Here sample crosses the light beam of a particle counter. Datum: where the vertical sample axis meets the horizontal beam axis.

A 6.35 mm tube from below and an equal stub from above each enter 4 mm, sealed by O-rings 6.07 x 1.78. On each a collar 10.8 mm across, inside the port plate's M12 thread, seats on the cell and closes the O-ring's gland. Port plates, 21 mm along the beam and 38 mm across, cover top and bottom; their M3 screws are at ±5.5 and ±14.5 mm.

From the front come a shim 11.6 x 6.8 x 0.5 mm, a window 12.7 mm across, ring and springs, 6.6 mm together, then a mount's nose, 12.75 x 2.1 mm. They press with 600 N. The shim's slit is fed 3.7 mm above and below the axis. Behind it sits a bonded window, 5 x 1 mm. The rear mount's nose is 8 x 5 mm. Both mounts have M3 screws at ±12.5 mm. A 4 mm wire sleeve passes 9.5 mm aside, 7.5 mm up.

Saline, 13 bar, particles to 400 µm. 400 a year.

Saline and pressure call for 316, milled from a block, drilled from four sides and passivated. The port plates set the plan at 21 x 38 mm; the height is 24 mm.

The front stack and nose add up to 8.7 mm, so the shim's floor lies 1.8 mm in front of the sample axis. The liquid makes that step through 1 mm feeds from 1.2 mm channels, both well over 400 µm. The channels stop before the 3 mm beam hole, so sample meets light only in the slit.

The shim's recess is 0.25 mm deep. It keys the slit along the flow and leaves half the film proud, so the 600 N bears on the film. At 13 bar the window is pushed with 165 N at most and stays seated.

Each gland is 9.1 mm wide and squeezes its O-ring by 22% round the tube. The tube's bore is 6.55 mm and 0.3 mm deeper than the tube, which therefore never bottoms.

The part in CadQuery (millimetres):

```python
"""Flow cell."""

from math import radians, tan
import cadquery as cq

REAR = (1, 0, 0)
FRONT = (-1, 0, 0)
BOTH = (-1, 1)
PITCH = {2.5: 0.45, 3: 0.5, 4: 0.7, 6: 1}
CELL_L = 21
CELL_W = 38
CELL_H = 24
PORT_SCREWS = [(a * 5.5, b * 14.5) for a in BOTH for b in BOTH]
CHANNEL_D, FEED_D, FEED_Z, BEAM_D = 1.2, 1, 3.7, 3
SHIM_L = 11.6
SHIM_W = 6.8
SHIM_X = -1.8
SHIM_SUNK = 0.25
PANE_D = 12.7
BACK_PANE_D = 5
BACK_PANE_T = 1
DETECTOR_PILOT = (8, 5)
GLAND_D, GLAND_DEPTH, STUB_DEPTH = 9.1, 2.4, 4  # O-ring 2-010, squeezed 22% round the stub
STUB_BORE, STUB_RELIEF = 6.55, 0.3  # for 1/4 inch tube to ASTM A269, up to 6.48; the tube's end stays clear of the floor
MOUNT_SPAN = 25
WIREWAY = (9.5, 7.5)
WIREWAY_D = 4


def slope(angle):
    return tan(radians(angle))


def seat(spot, way):
    """A place at spot whose z axis points along way; on an upright face its y axis points up."""
    return cq.Plane(origin=spot, xDir=REAR if abs(way[2]) > 0.5 else (-way[1], way[0], 0), normal=way)


def about(width, middle=0):
    return middle - width / 2, middle + width / 2


def revolved(outline):
    """Turns an outline of (diameter, z) about the z axis."""
    return (
        cq.Workplane("XZ")
        .polyline([(d / 2, z) for d, z in outline])
        .close()
        .revolve(360, (0, 0, 0), (0, 1, 0))
    )


def holes(body, spots, way, steps, lead=0, point=False):
    """Stepped holes, (diameter, depth) from the mouth down, in a face that looks along way."""
    outline, top = [(0, 0), (steps[0][0] + 2 * lead, 0)], lead
    for d, depth in steps:
        outline += [(d, -top), (d, -depth)]
        top = depth
    outline.append((0, -top - point * steps[-1][0] / 2 / slope(59)))
    cutter = revolved(list(dict.fromkeys(outline))).val()
    for spot in spots:
        body = body.cut(cq.Workplane(obj=cutter.moved(cq.Location(seat(spot, way)))))
    return body


def tapped(body, spots, way, d, depth):
    """Blind threads, drilled four pitches deeper."""
    return holes(body, spots, way, [(d, depth), (d - PITCH[d], depth + 4 * PITCH[d])], point=True)


def through(body, spots, way, d, depth):
    return holes(body, spots, way, [(d, depth)])


PANE_BORE = PANE_D + 0.1

front = (-CELL_L / 2, 0, 0)
cell = cq.Workplane("XY").box(CELL_L, CELL_W, CELL_H)
for side in BOTH:
    cell = holes(
        cell,
        [(0, 0, side * CELL_H / 2)],
        (0, 0, side),
        [
            (GLAND_D, GLAND_DEPTH),
            (STUB_BORE, STUB_DEPTH + STUB_RELIEF),
            (CHANNEL_D, CELL_H / 2 - FEED_Z + FEED_D / 2),
        ],
        lead=0.3,
        point=True,
    )
    cell = tapped(cell, [(x, y, side * CELL_H / 2) for x, y in PORT_SCREWS], (0, 0, side), 3, 6)
    cell = tapped(cell, [(side * CELL_L / 2, y, 0) for y in about(MOUNT_SPAN)], (side, 0, 0), 3, 5.5)
cell = holes(cell, [front], FRONT, [(PANE_BORE, CELL_L / 2 + SHIM_X - SHIM_SUNK)], lead=0.3)
cell = cell.cut(
    cq.Workplane(seat((SHIM_X - SHIM_SUNK, 0, 0), FRONT))
    .slot2D(SHIM_L + 0.2, SHIM_W + 0.2, 90)
    .extrude(-SHIM_SUNK)
)  # it keys the shim along the flow
cell = through(cell, [(SHIM_X, 0, 0)], FRONT, BACK_PANE_D + 0.05, BACK_PANE_T)  # the back window is bonded in flush
cell = through(cell, [(SHIM_X, 0, side * FEED_Z) for side in BOTH], FRONT, FEED_D, -SHIM_X)
cell = holes(
    cell,
    [(CELL_L / 2, 0, 0)],
    REAR,
    [(DETECTOR_PILOT[0] + 0.05, DETECTOR_PILOT[1] + 0.5), (BEAM_D, CELL_L / 2 - SHIM_X)],
    lead=0.3,
)
cell = through(cell, [(CELL_L / 2, *WIREWAY)], REAR, WIREWAY_D, CELL_L)

result = cell
```
